A folding deck chair is set by a 19.9 mm rod lying in one of three notches in each seat rail. Weight holds it there, but an empty chair can shake it out. This part keeps the rod in.

Datum: the middle notch, at the rail's top edge.

- Rail: 31 mm high and 20 mm thick; the part goes on its inner face.
- Notches: at -113, 0 and +113 mm; seats of 10.5 mm radius centred 1.5 mm above the edge, with ramps toward the front (+).
- Pilot holes for 3 mm screws: at -135, -35, +65 and +165 mm, 15.5 mm below the edge.
- A crossbar meets the inner face at -167 mm. Cloth passes 10 mm inboard of that face.
- Hold at least 7.5 N across the pair; let go below 50 N by hand, forward up the ramp.
- The rail carries the sitter, not this part.
- Sun, rain and 30 K of temperature change.
- 40,000 a year, left and right, from one tool.

One tool for both sides calls for a shape symmetrical about its own mid-plane. I mould it in UV-stabilised polypropylene, which flexes repeatedly and takes up no water. The mould parts in the middle of the 3.5 mm plate, with 1 degree of draft on ledges and fingers.

Over each notch a finger 4 mm thick and 12 mm wide curls forward. Its mouth is 18.4 mm, so the rod must spring it by 1.5 mm. I estimate 16 to 34 N for the pair, to be tested. The turned-up tip leads the rod in, and a rib stiffens the finger's back.

The plate is cut back to 12 mm radius round each seat, so the rod bears on the rail. Ledges reach over the rail's top edge. Fingers and ledges stand 7.75 mm inboard of the rail, clear of the cloth.

One round hole locates the rack. The other three are slots with 1.2 mm of play each way; the farthest, 200 mm off, needs 0.9 mm over 30 K.

The part in FreeCAD (millimetres):

```python
"""Hook rack."""

from math import acos, cos, radians, sin, tan
import FreeCAD as App
import Part
from FreeCAD import Vector

RAIL_H = 31
NOTCH_PITCH = 113
NOTCH_RISE = 1.5
NOTCHES = (-NOTCH_PITCH, 0, NOTCH_PITCH)
RACK_REAR, RACK_FRONT, RACK_DEPTH, RACK_STEP, RACK_R = -155, 185, 28, 5, 8
PLATE_T, RACK_W, DRAFT = 3.5, 12, 1
RELIEF_R, RELIEF_RAMP = 12, 26  # the seated rod bears on wood; the plate's ramp is the lower jaw of the mouth
LEDGE_T, LEDGE_START = 3, 44
HOOK = [((-15.5, LEDGE_T), 0), ((-15.5, 32), 16), ((17.5, 18.5), 4), ((21, 25.5), 0)]  # corners and radii
HOOK_T = 4
HOOK_RIB = [(-38, LEDGE_T), (-31, 8), (-4, 25.4)]
SCREW_HOLE, SCREW_SLOT = 3.2, 5.4  # one hole locates the rack; slots under the other heads let it grow
SCREW_COUNT, SCREW_INSET, SCREW_PITCH = 4, 20, 100
SCREWS = [(RACK_REAR + SCREW_INSET + i * SCREW_PITCH, -RAIL_H / 2) for i in range(SCREW_COUNT)]


def band(corners, thickness):
    """The section of a band whose middle line runs round the given corners."""
    half = thickness / 2
    points = [Vector(*point) for point, _ in corners]
    headings = [(b - a).normalize() for a, b in zip(points, points[1:])]
    stations = [(points[0], headings[0])]  # points of the middle line and its directions there
    for point, (_, radius), a, b in zip(points[1:], corners[1:], headings, headings[1:]):
        turn = a.getAngle(b)
        reach = radius * tan(turn / 2)
        middle = point + (b - a).normalize() * (radius / cos(turn / 2) - radius)
        stations += [(point - a * reach, a), (middle, (a + b).normalize()), (point + b * reach, b)]
    stations.append((points[-1], headings[-1]))

    right = [p + Vector(t.y, -t.x, 0) * half for p, t in stations]
    left = [p + Vector(-t.y, t.x, 0) * half for p, t in stations]
    tip = points[-1] + headings[-1] * half
    tail = points[0] - headings[0] * half
    loop = right + [tip] + left[::-1] + [tail, right[0]]
    edges = []
    for a, b, c, d in zip(loop[::3], loop[1::3], loop[2::3], loop[3::3]):  # a line, then an arc
        edges += [Part.makeLine(a, b), Part.Arc(b, c, d).toShape()]
    return Part.Wire(edges)


def notch(radius, ramp):
    """The outline of a notch, running out above the rail."""
    angle = acos(radius / ramp)
    foot = Vector(radius * cos(angle), -radius * sin(angle), 0)  # where the ramp leaves the round seat
    top = Vector(2 * ramp - foot.x, -foot.y, 0)
    start = Vector(-radius, 0, 0)
    seat = Part.Arc(start, Vector(0, -radius, 0), foot).toShape()
    return Part.Wire([seat, Part.makePolygon([foot, top, Vector(-radius, top.y, 0), start])])


def tangent_arc(start, direction, end):
    """An arc that leaves start in the given direction and runs to end."""
    tangent = Vector(direction).normalize()
    chord = end - start
    heading = Vector(chord).normalize()
    middle = start + (tangent + heading) * (chord.Length / 2 / (1 + tangent.dot(heading)))
    return Part.Arc(start, middle, end).toShape()


def plate(outline):
    """A plate of the given outline, centred on the XY plane."""
    face = Part.Face(outline.translated(Vector(0, 0, -PLATE_T / 2)))
    return face.extrude(Vector(0, 0, PLATE_T))


def both_sides(shape):
    """The shape and its mirror image below the XY plane."""
    return [shape, shape.mirror(Vector(0, 0, 0), Vector(0, 0, 1))]


overhang = (RACK_W - PLATE_T) / 2
inset = overhang * tan(radians(DRAFT))
finger, finger_edge = (band(HOOK, HOOK_T - 2 * d) for d in (0, inset))
relief = plate(notch(RELIEF_R, RELIEF_RAMP))
starts = [RACK_REAR] + [x + LEDGE_START for x in NOTCHES]
ends = [x - RELIEF_R for x in NOTCHES] + [RACK_FRONT]

# stiffens the back of a finger
rib_start, rib_heel, rib_end = (Vector(*point) for point in HOOK_RIB)
hook_foot = Vector(*HOOK[0][0])
heel = tangent_arc(rib_start, Vector(1, 0, 0), rib_heel)
rib = Part.Wire([
    heel,
    tangent_arc(rib_heel, heel.tangentAt(heel.LastParameter), rib_end),
    tangent_arc(hook_foot, Vector(-1, 4, 0), rib_end),
    Part.makeLine(hook_foot, rib_start),
])

# fingers
finger_side = Part.makeLoft(
    [
        finger.translated(Vector(0, 0, PLATE_T / 2)),
        finger_edge.translated(Vector(0, 0, RACK_W / 2)),
    ],
    True,
    True,
)
hook = plate(rib).fuse(plate(finger)).fuse(both_sides(finger_side)).removeSplitter()

step = RACK_REAR + RACK_STEP
part = plate(Part.makePolygon([
    Vector(x, y, 0)
    for x, y in [
        (RACK_REAR, LEDGE_T), (RACK_REAR, -RACK_STEP / 2), (step, -RACK_R), (step, -RACK_DEPTH),
        (RACK_FRONT, -RACK_DEPTH), (RACK_FRONT, LEDGE_T), (RACK_REAR, LEDGE_T),
    ]
]))
corners = [
    edge for edge in part.Edges
    if abs(edge.tangentAt(edge.FirstParameter).z) > 0.5
    and all(abs(vertex.Y + RACK_DEPTH) < 1e-6 for vertex in edge.Vertexes)
]
part = part.makeFillet(RACK_R, corners)

x, y = SCREWS[1]
part = part.cut(Part.makeCylinder(SCREW_HOLE / 2, PLATE_T, Vector(x, y, -PLATE_T / 2)))
reach = (SCREW_SLOT - SCREW_HOLE) / 2
slot = plate(band([((-reach, 0), 0), ((reach, 0), 0)], SCREW_HOLE))
for x, y in SCREWS[:1] + SCREWS[2:]:
    part = part.cut(slot.translated(Vector(x, y, 0)))
for x in NOTCHES:
    part = part.cut(relief.translated(Vector(x, NOTCH_RISE, 0))).fuse(hook.translated(Vector(x, 0, 0)))
part = part.removeSplitter()

for start, end in zip(starts, ends):  # ledges that lie on the rail
    sections = []
    for d, z in ((0, PLATE_T / 2), (inset, RACK_W / 2)):
        sections.append(Part.makePolygon([
            Vector(start + d, d, z),
            Vector(end - d, d, z),
            Vector(end - d, LEDGE_T - d, z),
            Vector(start + d, LEDGE_T - d, z),
            Vector(start + d, d, z),
        ]))
    part = part.fuse(both_sides(Part.makeLoft(sections, True, True)))

result = part.removeSplitter()
Part.show(result)
```
